- Under a charger module: takes the connector block of the layer below, centres the module as it lands, and brings in 750 V, 117 A and CAN.
- Datum: middle of the chassis's underside seat; x right, y back, z up, mm.
- Seat: opening 56 × 102; M4 threads at (±35.5, ±36); foam gasket, 2 thick when squeezed.
- Block below: 47 × 93 at its top, widening 0.6° a side; landed, its top is at z 20.5 and squeezes a 6 mm foam ring to 4. It may arrive 3 off centre.
- Guide pins then locate the module with 0.3 play a side; this part mustn't take side load from them.
- Power pins at (0,32), (0,6), (0,−20): 8 thick, collar 14 hexagon × 7, shank 12; M6 screws from above. Signal pins at (±9,−36): 3 thick, collar 8 round × 1.5, shank 6. They reach up to 24 below the foam's seat.
- Module: 392 N. Layer below: z −14.5.
- IP66, −25 to 55 °C; 4,000 a year.

This part has to steer the module first and then give way to the guide pins. It is moulded in glass-filled nylon V0, which insulates 750 V and takes the rubbing of the block.

- **Funnel:** the lowest 11 mm open by 2.9 mm a side. At 15° from the vertical the flanks are steep enough for the module to slide down them under its own weight.
- **Well:** 48.1 × 94.1 mm at its entry and drafted like the block, which leaves 0.3 mm a side. It is 26.5 mm deep, so even the longest pin ends 2.5 mm above the funnel, guarded from knocks.
- **Float:** flange holes of 7.5 mm round 6 mm shoulder screws allow ±0.75 mm, more than the guide pins' 0.3. The body, 54 × 100 mm, has 1 mm a side in the chassis opening and never reaches its edge.
- **Pins:** hexagon pockets 7 mm deep in the roof hold the power pins' collars against the torque of their M6 screws.

The model, in FreeCAD:

```python
"""Lower connector. The well that takes the block of the layer below; its funnel guards the pins and moves it into line.

Here z = 0 is the top of the flange, 2 mm below the chassis's seat: the squeezed gasket lies between them.
"""

import math
import FreeCAD as App
import Part
from FreeCAD import Vector

DRAFT = 1
FINE_DRAFT = 0.6
ROOT_R = 0.8


def four(a, b):
    return [(i * a, j * b) for i in (-1, 1) for j in (-1, 1)]


BLOCK_W = 48
BLOCK_L = 94
FLANGE_W, FLANGE_L, FLANGE_T, FLANGE_SCREWS = 86, 116, 4, four(35.5, 36)
PORT_R = 6
FLOAT = 1.5
SHOULDER_D = 6
POLES, SIGNALS = [(0, 32), (0, 6), (0, -20)], [(-9, -36), (9, -36)]  # minus, plus, earth; CAN
WELL_TOP = 26.5
FUNNEL = 11
PIN_SEAT = 18
PIN_FLATS = 14
COLLAR = {"dc": 7, "pilot": 1.5}
CONTACTS = {"dc": (8, 12, 8.5, 5.5, 16), "earth": (6, 9.5, 7, 4.5, 14), "pilot": (3, 6, 3.5, 1.5, 8)}  # pin, body, barrel, its bore and length


def lean(height, draft=DRAFT):
    return abs(height) * math.tan(math.radians(draft))


def outline(width, length, corner, z):
    """A rectangle with round corners at this height."""
    x, y = width / 2 - corner, length / 2 - corner
    arcs = [
        Part.makeCircle(corner, Vector(cx, cy, z), Vector(0, 0, 1), 90 * i, 90 * i + 90)
        for i, (cx, cy) in enumerate([(x, y), (-x, y), (-x, -y), (x, -y)])
    ]
    edges = []
    for arc, following in zip(arcs, arcs[1:] + arcs[:1]):
        edges += [arc, Part.makeLine(arc.Vertexes[-1].Point, following.Vertexes[0].Point)]
    return Part.Wire(edges)


def block(width, length, corner, z0, z1, draft):
    """A block that narrows by its draft from z0 to z1."""
    less = lean(z1 - z0, draft)
    return Part.makeLoft([
        outline(width, length, corner, z0),
        outline(width - 2 * less, length - 2 * less, corner - less, z1),
    ], True, True)


def post(d, z0, z1, draft=0, at=((0, 0),)):
    """Round bosses or holes that narrow by their draft from z0 to z1."""
    if draft:
        one = Part.makeCone(d / 2, d / 2 - lean(z1 - z0, draft), z1 - z0, Vector(0, 0, z0))
    else:
        one = Part.makeCylinder(d / 2, z1 - z0, Vector(0, 0, z0))
    return [one.translated(Vector(x, y, 0)) for x, y in at]


def hexagon(across, high, draft):
    wires = []
    for z in (0, high):
        r = (across / 2 - lean(z, draft)) / math.cos(math.radians(30))
        points = [Vector(r * math.cos(math.radians(a)), r * math.sin(math.radians(a)), z) for a in range(0, 360, 60)]
        wires.append(Part.makePolygon(points + points[:1]))
    return Part.makeLoft(wires, True, True)


def level(shape, z):
    """The edges that lie flat at this height."""
    return [edge for edge in shape.Edges if all(abs(v.Z - z) < 0.01 for v in edge.Vertexes)]


def roots(shape, z):
    """The edges round all that stands on the faces at this height."""
    return [
        edge
        for face in shape.Faces if abs(face.CenterOfMass.z - z) < 0.01
        for wire in face.Wires if not wire.isSame(face.OuterWire)
        for edge in wire.Edges
    ]


part = block(FLANGE_W, FLANGE_L, 6, 0, -FLANGE_T, DRAFT)
part = part.fuse([
    block(BLOCK_W + 9, BLOCK_L + 9, 7.5, -FLANGE_T, -FUNNEL, FINE_DRAFT),
    block(BLOCK_W + 6, BLOCK_L + 6, PORT_R, 0, WELL_TOP + 3, FINE_DRAFT),
]).removeSplitter()
part = part.makeFillet(ROOT_R, roots(part, 0) + roots(part, -FLANGE_T))

well = block(BLOCK_W + 0.1, BLOCK_L + 0.1, 3, 0, WELL_TOP, FINE_DRAFT)
well = well.makeFillet(ROOT_R, level(well, WELL_TOP))
part = part.cut(well)
part = part.cut(block(BLOCK_W + 0.1, BLOCK_L + 0.1, 3, 0, -FUNNEL, -15))
part = part.cut(post(SHOULDER_D + FLOAT, -FLANGE_T, 0, at=FLANGE_SCREWS))

for kind, places, boss in (("dc", POLES, 20.5), ("pilot", SIGNALS, 11)):
    part = part.fuse(post(boss, WELL_TOP + 3, WELL_TOP + COLLAR[kind] + 6, DRAFT, places)).removeSplitter()
    part = part.cut(post(CONTACTS[kind][1] + 0.2, WELL_TOP, WELL_TOP + PIN_SEAT, at=places))
part = part.makeFillet(ROOT_R, roots(part, WELL_TOP + 3))

flats = hexagon(PIN_FLATS + 0.3, COLLAR["dc"], FINE_DRAFT)
part = part.cut([flats.translated(Vector(x, y, WELL_TOP)) for x, y in POLES])
part = part.cut(post(CONTACTS["pilot"][1] + 2.2, WELL_TOP, WELL_TOP + COLLAR["pilot"], at=SIGNALS))

result = part.removeSplitter()
Part.show(result)
```
